- Locks a bench vise's swivel: two screws lift this part against a cone inside the fixed base.
- Datum: bench face and swivel axis.
- Base cone: 20° to the axis, 97 mm across at height 14 mm, widening to 107 mm at the bench.
- Lock screws: two M8, 42 mm either side of the axis, coming from above. Their threads run from height 15.5 mm down to 1.5 mm.
- Vise body: its underside is at 15 mm and must stay clear, so that all the pull goes into the cone.
- Half a turn of the screws lowers the part 0.6 mm; it must not touch the bench.
- Load: up to 6 kN from each screw.
- Oiled, hidden from view, some damp.
- Yearly need: 10,000.

Two screws pull on a ring that is held all round its rim, so it bends between them. I choose ductile iron for that, sand cast flat, with the cone turned.

The cone matches the base: 97 mm across at the top, 102 mm where it ends 6.9 mm lower. The ring fills the height available, from 1.5 to 14 mm. That leaves 1 mm under the body when locked and 0.9 mm over the bench when released. It also gives 12.5 mm of M8 thread, just over one and a half diameters, so no separate nuts are needed.

The middle carries nothing and is left open at 62 mm. Round each screw a boss of 17 mm radius reaches further inward, putting iron around the thread where the pull enters. Its outer side is trimmed to the ring, so the cone runs on unbroken. Radii of 6 mm lead the bosses into the bore.

CAD program (FreeCAD, mm):

```python
"""Clamp ring."""

from math import atan2, degrees, radians, sqrt, tan
import FreeCAD as App
import Part
from FreeCAD import Vector

DRAFT = 1
STOCK = 2
BLEND_R = 3
LIP_R = 48.5
CONE = 20
RING_R, RING_BORE_R, RING_Z, RING_TOP, BOSS_R = 51, 31, 1.5, 14, 17
LOCK_X = 42
LOCK_D = 8
CONE_Z = RING_TOP - (RING_R - LIP_R) / tan(radians(CONE))

Z_AXIS = Vector(0, 0, 1)
bore_h = RING_TOP + STOCK
spread = bore_h * tan(radians(2 * DRAFT))


def sector(radius, center, start, end):
    """Sector of a cone that widens upwards, between two angles in degrees."""
    cone = Part.makeCone(radius, radius + spread, bore_h, center, Z_AXIS, end - start)
    return cone.rotated(center, Z_AXIS, start)


# Centre of the blend between the bore and a lock boss
blend_r = 2 * BLEND_R
to_axis = RING_BORE_R - blend_r
to_boss = BOSS_R + blend_r
blend_x = (to_axis**2 - to_boss**2 + LOCK_X**2) / (2 * LOCK_X)
blend_y = sqrt(to_axis**2 - blend_x**2)
bore_angle = degrees(atan2(blend_y, blend_x))
boss_angle = degrees(atan2(blend_y, LOCK_X - blend_x))

# Bore outline with the two lock bosses standing into it
core = Part.Face(Part.makePolygon([
    Vector(LOCK_X, 0, 0),
    Vector(blend_x, blend_y, 0),
    Vector(-blend_x, blend_y, 0),
    Vector(-LOCK_X, 0, 0),
    Vector(-blend_x, -blend_y, 0),
    Vector(blend_x, -blend_y, 0),
    Vector(LOCK_X, 0, 0),
])).extrude(Vector(0, 0, bore_h))
boss = Part.makeCone(BOSS_R, BOSS_R - spread, bore_h, Vector(LOCK_X, 0, 0))
core = core.cut(boss).cut(boss.rotated(Vector(0, 0, 0), Z_AXIS, 180))

# The drafted bore opens upwards from the XY plane
sectors = [
    sector(RING_BORE_R, Vector(0, 0, 0), bore_angle, 180 - bore_angle),
    sector(blend_r, Vector(blend_x, blend_y, 0), -boss_angle, bore_angle),
    sector(blend_r, Vector(blend_x, -blend_y, 0), -bore_angle, boss_angle),
]
sectors += [s.rotated(Vector(0, 0, 0), Z_AXIS, 180) for s in sectors]
bore = core.multiFuse(sectors).removeSplitter()

profile = Part.makePolygon([
    Vector(0, 0, RING_Z),
    Vector(RING_R, 0, RING_Z),
    Vector(RING_R, 0, CONE_Z),
    Vector(LIP_R, 0, RING_TOP),
    Vector(0, 0, RING_TOP),
    Vector(0, 0, RING_Z),
])
ring = Part.Face(profile).revolve(Vector(0, 0, 0), Z_AXIS, 360).cut(bore)

for x in (LOCK_X, -LOCK_X):
    ring = ring.cut(Part.makeCylinder(LOCK_D / 2, bore_h, Vector(x, 0, 0)))

result = ring.removeSplitter()
Part.show(result)
```
